We need the right half of a toy dog's gearbox, 100,000 a year. It closes on a left half at the mid-plane. Datum: the crank axis at that plane.

- Crank: an 8.85 mm nylon hub turns in this half's side. It reaches in to 16.5 mm from the mid-plane, and its end has a 0.4 mm chamfer.
- 2 mm shafts, level with the crank: one that turns, 16.5 mm behind, reaching 16 mm from the mid-plane, its collar ending at 11.2; two at 26.5 and 36.5 mm, reaching 10 mm, their gear hubs ending at 1.5.
- Largest gear: 25 mm across, on the crank axis.
- Motor, level with the crank: 20.1 mm high, 15.1 mm wide, 25 mm long, front face 50.4 mm behind, round bosses of 6.1 mm in front and 10 mm at the rear, where two terminals stand 6.6 mm above and below its axis.
- A rod, 6 × 2.4 mm, leaves upward, 20° forward, 13.7 to 16.1 mm from the mid-plane, and sways.
- Torso: inner face at 20.4 mm, with a 12.5 mm hole at the crank and a 4.2 mm socket 43 mm behind and 7 mm up, in a boss that stands in to 18.1 mm from the mid-plane.
- Left half: sockets for three screw bosses, one 19.3 mm ahead of the crank and level with it, one 29 mm behind and 19.3 mm up, one 65 mm behind and 16.4 mm up. Its tongue fills the rod's way out from the mid-plane to 13.2 mm.

A held leg loads the crank hub with about 95 N. Grease stays in; fibre stays out.

This is a thin box with many bearings on parallel axes, so one ABS injection moulding gives them all their places at once. Walls are 1.6 mm, and the sides lean 3° to leave the tool.

The crank runs in a 9.15 mm bore. It continues through a 12.4 mm bush that stands out into the torso's hole, so bearing and location are one feature. Between their chamfers, hub and bore touch over 4.7 mm of length, where 95 N makes 95/(8.85 × 4.7) = 2.3 MPa. A 4 mm peg in the torso's socket stops the box from turning.

The 2 mm shafts sit in blind bores in 5 mm bosses. Each boss ends 0.25 mm short of its hub or collar, which limits end play. The two long bosses are cored from outside to avoid thick plastic.

The motor lies in a cradle with round seats for both its bosses. The rod leaves by a slot 12 mm wide, room for its sway. The left half's tongue closes it down to 13.2 mm from the mid-plane. The last 3.2 mm stay open round the rod and would pass loose fibre or thin grease, so the grease must be stiff and the toy's padding a bonded wadding that sheds no fibre. Three screw bosses stand 1.5 mm proud and enter the left half.

The model, in CadQuery:

```python
"""Gearbox right.

x runs backward, y up and z to the toy's left. The crank axis is at x = -15, y = 62, and the mid-plane is z = 0.
The half is built toward positive z and mirrored at the end, so the finished part lies at negative z.
"""

import math
import cadquery as cq

SHOULDER = (-15, 75)
LEG_LEVER = 13
NECK_AT, NOD_LEVER, NOD_ANGLE = (-13, 105), 19, 215
CAM_THROW = 2
CAM_ANGLE = 203
WALL = 1.6
DRAFT = 2
SHUT_OFF = 3
LEAD = 0.4
PILOT_D = 2.1
BOSS_D, SPIGOT, PILOT_END = 5.6, 1.5, 6.5
MODULE = 0.5
LAST_MODULE = 0.75
CROWN_PINION_Z = 10
MIDDLE_Z = 30
MIDDLE_PINION_Z = 10
CLUTCH_Z = 30
CLUTCH_PINION_Z = 12
SELECTOR_Z = 32
SHAFT_L = 26
SHAFT_RUN = 2.1
SHAFT_END = 16
HUB_END = -1.5
CROWN_R = (5.9, 7)
SELECTOR_W = 3.6
CLUTCH_SPRING_L = 7
CLUTCH_COLLAR = (6.4, 2)
MOTOR_D = 20.1
MOTOR_FLATS = 15.1
MOTOR_L = 25
MOTOR_SHAFT = 9
MOTOR_BOSS = 6.1
MOTOR_TAB = 6.6
MOTOR_REAR = (10, 2.3)  # FA-130: the boss on its end cap
GEARBOX_HALF, GEARBOX_R = 18, 14.6
GEARBOX_SCREWS, GEARBOX_PEG = [((-34.3, 62), 0), ((14, 81.3), -90), ((50, 78.4), -90)], (28, 69)
TORSO_HALF = 22
JOURNAL_D = 9
BUSH_D = 12.4
PIN_D = 4


def polar(centre, radius, angle):
    return centre[0] + radius * math.cos(math.radians(angle)), centre[1] + radius * math.sin(math.radians(angle))


def heading(a, b):
    return math.degrees(math.atan2(b[1] - a[1], b[0] - a[0]))


def next_shaft(at, teeth, module=MODULE):
    return at[0] + module * teeth / 2, at[1]


CRANK = (SHOULDER[0], SHOULDER[1] - LEG_LEVER)
CLUTCH_AT = next_shaft(CRANK, SELECTOR_Z + CLUTCH_PINION_Z, LAST_MODULE)
MIDDLE_AT = next_shaft(CLUTCH_AT, CLUTCH_Z + MIDDLE_PINION_Z)
CROWN_AT = next_shaft(MIDDLE_AT, MIDDLE_Z + CROWN_PINION_Z)
MOTOR_X = CROWN_AT[0] + CROWN_R[0] - 1 + MOTOR_SHAFT
MOTOR_AT = (MOTOR_X + MOTOR_L / 2, CRANK[1])
CAM_AT = polar(CRANK, CAM_THROW, CAM_ANGLE)
NOD_PIN = polar(NECK_AT, NOD_LEVER, NOD_ANGLE)
GEARBOX_IN, TORSO_IN = GEARBOX_HALF - WALL, TORSO_HALF - WALL
CLUTCH_END = -SELECTOR_W / 2 - 0.4
COLLAR_Z = CLUTCH_END - CLUTCH_SPRING_L


def peg(at, d, root, tip, draft=0.5, lead=0, hole=False):
    """A round post or hole along z, of diameter d at its tip, that widens toward its root; lead chamfers a post's tip or a hole's mouth."""
    length = abs(tip - root)
    way = 1 if tip > root else -1

    def radius(z):
        return d / 2 + (length - z) * math.tan(math.radians(draft))

    side = [(radius(0), 0), (d / 2, length)]
    if lead and hole:
        side[:1] = (radius(0) + lead, 0), (radius(lead), lead)
    elif lead:
        side[1:] = (radius(length - lead), length - lead), (d / 2 - lead, length)
    profile = [(r, root + way * z) for r, z in ((0, 0), *side, (0, length))]
    return cq.Workplane("XZ", origin=(*at, 0)).polyline(profile).close().revolve(360, (0, 0), (0, 1))


def block(at, size, height, draft=0.5, turn=0):
    """A rib, pocket or notch up from the mid-plane, of this size at its root, that narrows toward its tip."""
    return (
        cq.Workplane("XY", origin=(*at, 0))
        .transformed(rotate=(0, 0, turn))
        .rect(*size)
        .extrude(height, taper=draft)
    )


def gearbox_body(inset=0):
    """The gear room, closed on its grease, and the motor's cradle behind it."""
    x, y = CRANK
    r = GEARBOX_R - inset
    back = MOTOR_X - 0.15 - inset
    corner = 3 - inset
    room = (
        cq.Workplane("XY")
        .moveTo(x, y + r)
        .threePointArc((x - r, y), (x, y - r))
        .lineTo(back - corner, y - r)
        .tangentArcPoint((corner, corner))
        .lineTo(back, y + r - corner)
        .tangentArcPoint((-corner, corner))
        .close()
        .extrude(GEARBOX_HALF - inset, taper=SHUT_OFF)
    )
    length, width = MOTOR_L + 0.3, MOTOR_D + 0.1
    if inset:
        cradle = block(MOTOR_AT, (length, width), MOTOR_FLATS / 2 + 0.05)
    else:
        cradle = block(MOTOR_AT, (length + 2 * WALL, width + 2 * WALL), MOTOR_FLATS / 2 + 0.05 + WALL, SHUT_OFF)
    return room.union(cradle)


half = gearbox_body()
for at, toward in GEARBOX_SCREWS:
    half = half.union(peg(at, BOSS_D - 0.1, -SPIGOT, PILOT_END))
    half = half.union(block(polar(at, 4, toward), (3, WALL), PILOT_END, turn=toward))
half = half.cut(gearbox_body(WALL))

for at, right_end in ((CLUTCH_AT, COLLAR_Z - CLUTCH_COLLAR[1]), (MIDDLE_AT, HUB_END), (CROWN_AT, HUB_END)):
    end = 0.25 - right_end
    floor = (SHAFT_END if at == CLUTCH_AT else SHAFT_L - SHAFT_END) + 0.3
    half = half.union(peg(at, 5, GEARBOX_IN, end, draft=1))
    half = half.cut(peg(at, SHAFT_RUN - 0.04, end, floor, 0.6, LEAD, hole=True))
    if floor < SHAFT_END:
        half = half.cut(peg(at, 2.4, GEARBOX_HALF, floor + WALL, hole=True))

half = half.union(peg(CRANK, BUSH_D, GEARBOX_HALF, TORSO_HALF, lead=LEAD))  # the crank's bearing, which also seats in the torso
half = half.union(peg(GEARBOX_PEG, PIN_D, GEARBOX_HALF, TORSO_IN - 0.2, draft=0, lead=LEAD))

for d, way in ((MOTOR_BOSS, -1), (MOTOR_REAR[0], 1)):
    half = half.cut(
        cq.Workplane("YZ", origin=(*MOTOR_AT, 0)).circle(d / 2 + 0.05).extrude(way * (MOTOR_L / 2 + 3))
    )
half = half.cut(block((MOTOR_X + MOTOR_L + 1, CRANK[1]), (4, 2 * MOTOR_TAB + 3), 1.6, DRAFT))  # terminals

for at, _ in GEARBOX_SCREWS:
    half = half.cut(peg(at, PILOT_D - 0.1, -SPIGOT, PILOT_END, lead=LEAD, hole=True))

rod_at = polar(CRANK, GEARBOX_R - 1, heading(CRANK, NOD_PIN))
half = half.cut(block(rod_at, (8, 12), GEARBOX_IN, turn=heading(CAM_AT, NOD_PIN)))  # the pushrod's way out
half = half.cut(peg(CRANK, JOURNAL_D + 0.15, TORSO_HALF, GEARBOX_IN, lead=LEAD, hole=True))

result = half.mirror("XY")
```
